Make the fixed piston for a 40 mm air cylinder whose barrel and 35 kg load move over it, 2,000 a year, for damp air at up to 1 MPa. With the rod's top end as datum, the rod is 24.94 mm across, has M4 threads 11 mm deep at (0, −6.5) and (0, 5), brings lifting air up at (−7, −1.4) and carries a 21 × 1.5 mm O-ring, in a step 1.15 mm deep round its end, to seal against the piston; the load lands at 8 mm above the datum and the moving cover rises to 5 mm below it, each against a soft ring 3 mm high with a 30 mm bore and a 29 mm inner lip 1 mm thick. A bought 40 × 32 mm seal runs in the barrel, the piston may be pulled upward with 2.6 kN, and with the air line open the load must sink at no more than 0.25 m/s.

I turn the piston from 6061-T6 and anodise it against condensate. It is 11 mm high, so each soft ring stands 1 mm proud of the metal. Each end has a 30 mm hub with a 29 mm neck, onto which the ring snaps. The body is 39.7 mm across and leaves the barrel to the seal.

A 25 mm socket, 4 mm deep, centres it on the rod. Two M4 × 12 screws hold it, with their heads sunk 0.2 mm below the hub. Their uneven spacing lets the piston go on only one way round, with its air hole over the rod's.

That hole is 1.4 mm. Under the load, air leaves it at sonic speed, about 198 m/s at chamber density. With a discharge factor of 0.8 the load sinks at 198 × 0.8 × 1.54 / 1,257 = 0.19 m/s.

CAD program (build123d, mm):

```python
"""Piston. Z = 0 is its lower end; the rod's top end, the brief's datum, is at z = 4."""

from build123d import *

BORE = 40
EDGE = 0.3  # broken edges
LEAD = 0.5  # lead-in chamfers
M4_SEAT = (4.5, 8, 4.2)
SEAL_GROOVE_W = 3.15
PISTON_H, PISTON_PLAY, PISTON_RECESS = 11, 0.3, 4
PISTON_GROOVE_D = 32
PISTON_SCREWS = [(0, -6.5), (0, 5)]  # uneven, so that the piston's air hole can only lie over the rod's
HUB_D, HUB_H, NECK_D, NECK_W = 30, 2, 29, 1.1
CHOKE_D = 1.4  # in the lifting way: with its port wide open, the loaded table sinks at 200 mm/s
ROD_D = 25
ROD_WAY_X, ROD_WAY_Y = 7, -1.4
DOWN = (Align.CENTER, Align.CENTER, Align.MAX)
SIDES = (-1, 1)  # extend, retract
ROD_WAYS = [(side * ROD_WAY_X, ROD_WAY_Y) for side in SIDES]
LIFTING_WAY, LOWERING_WAY = ROD_WAYS


def above(points, z):
    return [Location((x, y, z)) for x, y in points]


def half_section(points):
    """The sketch of a turned piece, from (radius, height) corners."""
    with BuildSketch(Plane.XZ) as section:
        with BuildLine():
            Polyline(*points, close=True)
        make_face()
    return section.sketch


def flat_hole(d, depth, lead=0):
    Cylinder(d / 2, depth, align=DOWN, mode=Mode.SUBTRACT)
    if lead:
        mouth(d, lead)


def mouth(d, lead=EDGE):
    Cone(d / 2, d / 2 + lead, lead, align=DOWN, mode=Mode.SUBTRACT)


def screw_seat(seat, through):
    flat_hole(seat[0], through)
    flat_hole(seat[1], seat[2], EDGE)


def groove(r0, r1, z, width):
    revolve(half_section([(r0, z), (r1, z), (r1, z + width), (r0, z + width)]), Axis.Z, mode=Mode.SUBTRACT)


PISTON_R = (BORE - PISTON_PLAY) / 2
PISTON_END = [(HUB_D / 2 - EDGE, 0), (HUB_D / 2, LEAD), (HUB_D / 2, HUB_H), (PISTON_R - EDGE, HUB_H), (PISTON_R, HUB_H + EDGE)]
PISTON_SOCKET = [(ROD_D / 2 + EDGE, 0), (ROD_D / 2, EDGE), (ROD_D / 2, PISTON_RECESS), (0, PISTON_RECESS)]
PISTON_GROOVE_Z = (PISTON_H - SEAL_GROOVE_W) / 2

with BuildPart() as piston:
    revolve(half_section(PISTON_END + [(r, PISTON_H - z) for r, z in PISTON_END[::-1]] + [(0, PISTON_H)] + PISTON_SOCKET[::-1]), Axis.Z)
    groove(PISTON_GROOVE_D / 2, BORE / 2, PISTON_GROOVE_Z, SEAL_GROOVE_W)
    for z in (HUB_H - NECK_W, PISTON_H - HUB_H):
        groove(NECK_D / 2, BORE / 2, z, NECK_W)
    with Locations(above(PISTON_SCREWS, PISTON_H)):
        screw_seat(M4_SEAT, PISTON_H)
    with Locations(above([LIFTING_WAY], PISTON_H)):
        flat_hole(CHOKE_D, PISTON_H, EDGE)

result = piston.part
```
